If someone forces a door shut, a ball valve in the closer's piston must let the oil past before anything bends. This part is what the ball shuts on.

- It goes into a hole in the front of a steel piston: 6 mm across and 2.5 deep, ending in a 118 degree cone that narrows to a 4.6 mm room behind.
- The ball is 3 mm and lies in that room. Its spring pushes it forwards with 12.5 N when the ball's centre is 4.2 mm below the piston's front, and changes by 5.9 N per mm.
- Oil presses from the front. The ball must lift at 70 bar.
- The part must not shift or leak round its outside, and nothing may stand out in front.
- Needed: 200,000 a year.

The opening pressure settles the bore. At 70 bar, 12.5 N balances 1.77 mm², which is a hole of 1.5 mm.

The ball shuts on the sharp edge of that hole. The edge also sets the spring's length: a 0.1 mm error in its depth changes the force by 0.6 N, or 5%. So the seat isn't pressed to a measured depth. It has a cone like that of its hole and is pressed home against it, which puts the edge 2.9 mm deep and the ball's centre at 4.2.

The outside is 6.04 mm, a 0.04 mm press fit, with a tapered lead-in. Oil pressure from the front pushes the seat further onto its cone, so it needs no other fixing.

The seat is 2.7 mm long, so its front lies 0.2 mm below the piston's. A flush front has nothing in hand: a seat turned 0.05 mm too long, or a hole that much too shallow, makes it stand out. The punch that presses the seat home must be slimmer than the 6 mm hole, to follow it in.

Free-cutting steel 11SMnPb30 is turned from bar. Edge, cone and press fit come from one chucking, which keeps them concentric.

CAD program (CadQuery, mm):

```python
"""Relief seat. Pressed home on the cone of its hole; the ball shuts on the edge of its bore.

z = 0 is the piston's front, and z rises with the depth below it, so the ball's end is on top.
"""

from math import radians, tan
import cadquery as cq

RELIEF_ROOM = 4.6
RELIEF_SEAT, RELIEF_SEAT_D, RELIEF_SEAT_HOLE, RELIEF_SEAT_L = 1.5, 6.04, 6, 2.5
RELIEF_SEAT_SUNK = 0.2  # keeps the front below the piston's, while the errors of length and depth add up to less than this
POINT = tan(radians(31))  # a drill point's height for each mm of radius
RELIEF_SEAT_Z = RELIEF_SEAT_L + (RELIEF_SEAT_HOLE - RELIEF_ROOM) / 2 * POINT


def turned(*outline):
    """A solid of revolution about z, from the (diameter, z) corners of its outline."""
    return (
        cq.Workplane("XZ")
        .polyline([(d / 2, z) for d, z in outline])
        .close()
        .revolve(360, (0, 0), (0, 1))
    )


RELIEF_SEAT_OUTLINE = [(RELIEF_ROOM, RELIEF_SEAT_Z), (RELIEF_SEAT_HOLE - 0.3, RELIEF_SEAT_L + 0.15 * POINT), (RELIEF_SEAT_D, RELIEF_SEAT_L - 0.3)]

seat = (
    turned((0, RELIEF_SEAT_Z), *RELIEF_SEAT_OUTLINE, (RELIEF_SEAT_D, RELIEF_SEAT_SUNK), (0, RELIEF_SEAT_SUNK))
    .faces(">Z")
    .workplane()
    .hole(RELIEF_SEAT)
)

result = seat
```
